Under the tail deck of a survey drone, something must hand the tail's loads from the deck to the thin shell of the tail cone. One per aircraft, 150 a year.

Sizes in mm: x from the centreline, z from the ground, y aft from this part's station.

- Deck underside: z 430.
- Shell inside: about 132 wide at z 402, with its lowest point at z 346, where it is open into the hollow fin over a width of 23. It narrows aft: its wall closes in by up to 0.22 per mm.
- Two pillars stand on the deck at x ±35, y −13. Each pushes or pulls up to 570 N. Their washers under the deck reach back to y −4.
- The socket of a landing post has its flat front face at y 2, from z 415 to 430 and out to x ±42. It brings up to 160 N in a landing.
- A 6 mm cable bundle passes at x 24, z 398.

The washers and the socket leave 6 mm along the fuselage. A 4 mm plywood plate fits, with 2 mm clear of the washers and its rear face against the socket for glue. Laser cutting gives the curved edge directly, and varnish protects it.

The top is straight and bonds under the deck, 13 mm from the pillars, so their push and pull reach the shell with little bending of the deck. The curved edge follows the shell, but it is cut square and the shell narrows aft: the gap for glue is 0.15 mm at the rear face and opens to about 1 mm at the front, so the glue must be a gap-filling one. Over the fin's opening, 23 mm wide, the edge has no shell to bond to.

One window, 80 × 38 mm with 14 mm corners, passes the cables. It stops at z 410. That leaves a 20 mm band above it, deep enough to back the whole socket face. Beside the window more than 20 mm of wood remains: 570 N / (20 × 4 mm) = 7 MPa, which is low for plywood.

The part in build123d (millimetres):

```python
"""Tail frame. Under the tail deck, beside the two front pillars.
Drawn flat: x from the centreline, y up from the ground, z forward from the middle of the plate."""

import math
from bisect import bisect
from functools import cache
from build123d import *

CUT = Mode.SUBTRACT
BOND = 0.15  # glue line between a skin and what it lies on
FRAME = 4
HULL = [(13, 0, 335, 335, 335, 2.1, 2.1), (70, 95, 280, 407, 350, 2.5, 2.3), (120, 120, 248, 434, 366, 2.9, 2.5),
        (196, 137, 218, 463, 380, 3.3, 2.7), (350, 145, 200, 494, 380, 3.5, 2.7), (540, 144, 193, 504, 380, 4.1, 2.7),
        (750, 139, 190, 502, 380, 4.1, 2.7), (930, 133, 198, 491, 380, 3.5, 2.7), (1080, 124, 228, 483, 380, 3.3, 2.7),
        (1300, 98, 306, 482, 380, 2.8, 2.4), (1480, 66, 346, 473, 402, 2.4, 2.2), (1600, 46, 371, 461, 414, 2.1, 2.1),
        (1700, 33, 385, 451, 418, 2, 2)]
TAIL_SEAM = 1300
HULL_WALL, CONE_WALL, DRAFT = 1.4, 1.1, 0.04
BAY = (498, 930)
BOOM_ROWS = [(y, w, low, high, (low + high) / 2, n, n) for y, w, low, high, n in (
    (45, 5, -28, -19, 2.1), (85, 32, -41, -3, 2.3), (137, 52, -44, 12, 2.5), (185, 41, -36, 20, 2.5), (225, 25, -26, 23, 2.5), (350, 27, -20, 39, 2.4),
    (435, 31.5, -17.5, 51, 2.4), (464, 37, -17, 58, 2.4), (580, 35, -18, 66, 2.6), (714, 34, -18, 68, 2.6), (835, 32, -19, 62, 2.3), (950, 29, -24, 50, 2.3), (1085, 25, -30, 25, 2.5),
    (1125, 42, -39, 20, 2.5), (1169, 52, -44, 12, 2.5), (1225, 34, -39, -4, 2.3), (1273, 5, -31, -22, 2.1))]
ROTORS = (137, 1169)
SHOULDERS = [(-104, 3, -14), (-52, 10, -9), (-27, 16, 0), (0, 22, 0.5), (32, 36, 1), (63, 42, 8), (95, 42, 34)]
TAIL_DECK_Z = 432
FRAME_Y = {"nose": 210, "front spar": 523, "rear spar": 623, "rear": 1078, "bay front": BAY[0], "bay rear": BAY[1], "joint": TAIL_SEAM - 2, "cone": TAIL_SEAM + 2, "tail": 1472}


def faired(rows, u, scale=float):
    """The row at u, on curves that pass through the given rows and never overshoot them."""
    us, u = [scale(r[0]) for r in rows], scale(u)
    k = min(max(bisect(us, u) - 1, 0), len(rows) - 2)
    rate = lambda i: [(b - a) / (us[i + 1] - us[i]) for a, b in zip(rows[i][1:], rows[i + 1][1:])]
    slope = lambda i: rate(0) if i == 0 else rate(i - 1) if i == len(rows) - 1 else [2 * p * q / (p + q) if p * q > 0 else 0 for p, q in zip(rate(i - 1), rate(i))]
    h = us[k + 1] - us[k]
    t = (u - us[k]) / h
    return [(1 + 2 * t) * (1 - t) ** 2 * a + t * (1 - t) ** 2 * h * p + t * t * (3 - 2 * t) * b + t * t * (t - 1) * h * q
            for a, b, p, q in zip(rows[k][1:], rows[k + 1][1:], slope(k), slope(k + 1))]


def spread(a, b, count):
    return [a + (b - a) * k / (count - 1) for k in range(count)]


def curve(points, closed=False):
    return Edge.make_spline([Vector(p) for p in points], periodic=closed, parameters=list(range(len(points) + closed)))


@cache
def hull_row(y):
    return faired(HULL, y, lambda v: math.sqrt(v - HULL[0][0]))


@cache
def boom_row(y):
    return faired(BOOM_ROWS, y)


@cache
def shoulder_row(y):
    return faired(SHOULDERS, min(y - ROTORS[0], ROTORS[1] - y, SHOULDERS[-1][0]))


def sunk(x, y, z):
    """How far a pod's shoulder lies under the boom's oval; it falls outward as a draft."""
    if ROTORS[0] + SHOULDERS[-1][0] < y < ROTORS[1] - SHOULDERS[-1][0]:
        return 0
    spine, level = shoulder_row(y)
    t, over = min(max((abs(x) / spine - 0.25) / 0.9, 0), 1), max(z - level + 2 * DRAFT * abs(x) + 6, 0)
    return t * t * (3 - 2 * t) * (over * over / 24 if over < 12 else over - 6)


def oval(row, y, angle, inset=0.0):
    """A point of a body's section at y, the angle counted from +x upward, inset square to the surface."""
    def at(y, angle):
        half, low, high, mid, above, below = row(y)
        c, s = math.cos(math.radians(angle)), math.sin(math.radians(angle))
        tall, n = (high - mid, above) if s > 0 else (mid - low, below)
        r = (abs(c) ** n + abs(s) ** n) ** (-1 / n)
        x, z = (half - (DRAFT * tall * r * abs(s) if row is hull_row else 0)) * r * c, mid + tall * r * s
        return x, z - (sunk(x, y, z) if row is boom_row else 0)
    x, z = at(y, angle)
    if inset:
        (x0, z0), (x1, z1), (xa, za) = at(y, angle - 0.1), at(y, angle + 0.1), at(y + 0.01, angle)
        nx, nz = (v / math.hypot(x1 - x0, z1 - z0) for v in (z1 - z0, x0 - x1))
        inset *= math.hypot(1, ((xa - x) * nx + (za - z) * nz) / 0.01)
        x, z = x - nx * inset, z - nz * inset
    return Vector(x, y, z)


def oval_outline(row, ys, inset, start=-63, end=297, count=48):
    """The outline (x, z) of a flat frame that clears a body at both of its faces."""
    mid = row(ys[0])[3]
    near = [min((oval(row, y, a, inset) for y in ys), key=lambda p: math.hypot(p.X, p.Z - mid)) for a in spread(start, end, count + 1)]
    return [(p.X, p.Z) for p in near]


def solve(f, a, b):
    for _ in range(32):
        a, b = ((a + b) / 2, b) if (f((a + b) / 2) > 0) == (f(a) > 0) else (a, (a + b) / 2)
    return a


def cornered(corners):
    """A closed outline in the XY plane through (x, y) or (x, y, corner radius)."""
    points, edges, ends = [Vector(*c[:2]) for c in corners], [], []
    for k, corner in enumerate(corners):
        p = points[k]
        back, on = (points[k - 1] - p).normalized(), (points[(k + 1) % len(points)] - p).normalized()
        radius, half = (*corner, 0)[2], math.radians(back.get_angle(on)) / 2
        ends.append((p + back * radius / math.tan(half), p + on * radius / math.tan(half)))
        if radius:
            edges.append(Edge.make_three_point_arc(ends[k][0], p + (back + on).normalized() * radius * (1 / math.sin(half) - 1), ends[k][1]))
    return Wire(edges + [Edge.make_line(ends[k - 1][1], ends[k][0]) for k in range(len(ends)) if (ends[k - 1][1] - ends[k][0]).length > 1e-6])


def oblong(x, y, radius=0):
    (x0, x1), (y0, y1) = sorted(x), sorted(y)
    return [(x0, y0, radius), (x1, y0, radius), (x1, y1, radius), (x0, y1, radius)]


def plate(outline, thick, *windows, holes=()):
    """A flat piece about the XY plane, with windows and round holes (x, y, diameter)."""
    with BuildPart() as part:
        with BuildSketch():
            add(Face(outline if isinstance(outline, Wire) else cornered(outline)))
            for corners in windows:
                add(Face(corners if isinstance(corners, Wire) else cornered(corners)), mode=CUT)
            for x, y, d in holes:
                with Locations((x, y)):
                    Circle(d / 2, mode=CUT)
        extrude(amount=thick / 2, both=True)
    return part.part


def curved(points):
    """An outline: a curve through the points, closed by a straight line unless it closes itself."""
    if math.dist(points[0], points[-1]) < 1e-6:
        return Wire([curve(points[:-1], True)])
    return Wire([curve(points), Edge.make_line(points[-1], points[0])])


def frame_outline(name, low=None, high=None, wall=HULL_WALL):
    """A frame's outline: the whole section, or what lies above `low` or below `high`."""
    ys, inset = (FRAME_Y[name] - FRAME / 2, FRAME_Y[name] + FRAME / 2), wall + BOND
    if low is None and high is None:
        return curved(oval_outline(hull_row, ys, inset))
    level = low or high
    a = solve(lambda a: oval_outline(hull_row, ys, inset, a, a, 1)[0][1] - level, -90, 90)
    return curved(oval_outline(hull_row, ys, inset, a, 180 - a, 36) if low else oval_outline(hull_row, ys, inset, -180 - a, a, 24))


result = plate(frame_outline("tail", high=TAIL_DECK_Z - FRAME / 2, wall=CONE_WALL), FRAME, oblong((-40, 40), (372, 410), 14))
```
